Design the tread of a driverless carrier's drive wheel. It sits for good on a steel ring, 184 mm in diameter, 70 mm wide and knurled outside, and brings the wheel to the 200 mm that the axle height asks for. The wheel presses on a concrete hall floor with up to 5.3 kN, passes on up to 345 Nm, runs at about 1 m/s and often scrubs round as the vehicle turns on the spot. Swarf lies about. Worn wheels are replaced as a unit, and 40 are needed a year.

Scrubbing on concrete calls for a tough, abrasion-resistant elastomer, so the tyre is polyurethane (TPU), moulded straight onto the ring. The joint carries the drive only where the wheel stands on the floor: 345 Nm at a radius of 100 mm is 3.45 kN, and the loaded tyre touches over roughly 20 x 60 mm, which makes about 2.9 MPa. TPU hardly sticks to bare steel, so the ring is blasted, degreased and coated with a bonding agent for polyurethane before moulding; a sound bond of this kind is about as strong as the tyre itself. The knurl adds a mechanical hold.

The mould parts in the middle of the tread. From there the tyre tapers by 1 degree to both sides, so each half draws off; the diameter falls from 200 mm at the crown to 198.8 mm at the shoulders. The parting line then lies on the crown, where the floor soon wears it away.

The layer is 8 mm thick at the crown. Both outer edges are rounded by 4 mm, since a sharp edge would tear first when the wheel scrubs round.

The part in build123d (millimetres):

```python
"""Tyre."""

import math
from build123d import *

WHEEL_D = 200
WHEEL_W = 70
TYRE_DRAFT = 1
RING_D = 184


def turned(*profile):
    """A solid of revolution about z, from (diameter, z) corners."""
    with BuildPart() as piece:
        with BuildSketch(Plane.XZ):
            Polygon(*[(d / 2, z) for d, z in profile], align=None)
        revolve(axis=Axis.Z)
    return piece.part


shoulder = WHEEL_D - WHEEL_W * math.tan(math.radians(TYRE_DRAFT))
blank = turned((RING_D, 0), (shoulder, 0), (WHEEL_D, WHEEL_W / 2), (shoulder, WHEEL_W), (RING_D, WHEEL_W))
with BuildPart() as tyre:
    add(blank)
    fillet(tyre.edges().filter_by(GeomType.CIRCLE).group_by(SortBy.RADIUS)[1], 4)

result = tyre.part
```
